A control console turns by a quarter turn on a fixed ring with a 70 mm bore, 50 mm deep, and this part is the pivot under the console that runs in it. Its upper end joins an 8 mm steel plate with a 60 mm hole, which rests on the ring's top face; 36 mm below that face an M8 stud comes in from the side to lock the console at any angle and keep it from being lifted off. Three cables of 11, 6 and 4 mm run up through the middle and twist as it turns, a person may push with 300 N at 610 mm above the ring, and the yearly need is 100.

The pivot has to be hollow, weldable and round, so I turn it from thick-walled S235 tube.

Two bands of 69.9 mm run in the ring's bore with 0.1 mm of play. Together with the groove between them they reach 48 mm down, which is nearly the ring's full depth and gives the best lever against tipping.

The groove is 10 mm wide and 66 mm in diameter, with its middle 36 mm below the ring's face. The stud locks there at any angle, and its sides keep the console from lifting. Marks left by the stud lie about 2 mm below the running surface, so they can't jam the bore.

At the top a 59.6 mm neck, 6 mm long, centres the part in the plate for welding. The 50 mm bore leaves the cables room to twist. The neck is the thinnest place. Even if it took the whole 183 N m, the stress would be about 17 MPa.

The model, in CadQuery:

```python
"""Spigot, upright with its lower end at z = 0; the ring's top face is at z = 48."""

import cadquery as cq

LEAD_IN = 0.5
SPIGOT, SPIGOT_BORE = [(69.9, 7), (66, 10), (69.9, 31), (59.6, 6)], 50


def turned(steps):
    """Stacks (diameter, length) steps upwards from z = 0."""
    body, z = cq.Workplane("XY"), 0
    for d, length in steps:
        body = body.add(cq.Workplane("XY", origin=(0, 0, z)).circle(d / 2).extrude(length))
        z += length
    return body.combine()


result = (
    turned(SPIGOT)
    .faces("<Z or >Z")
    .edges()
    .chamfer(LEAD_IN)
    .faces(">Z")
    .workplane(origin=(0, 0, 0))
    .hole(SPIGOT_BORE)
)
```
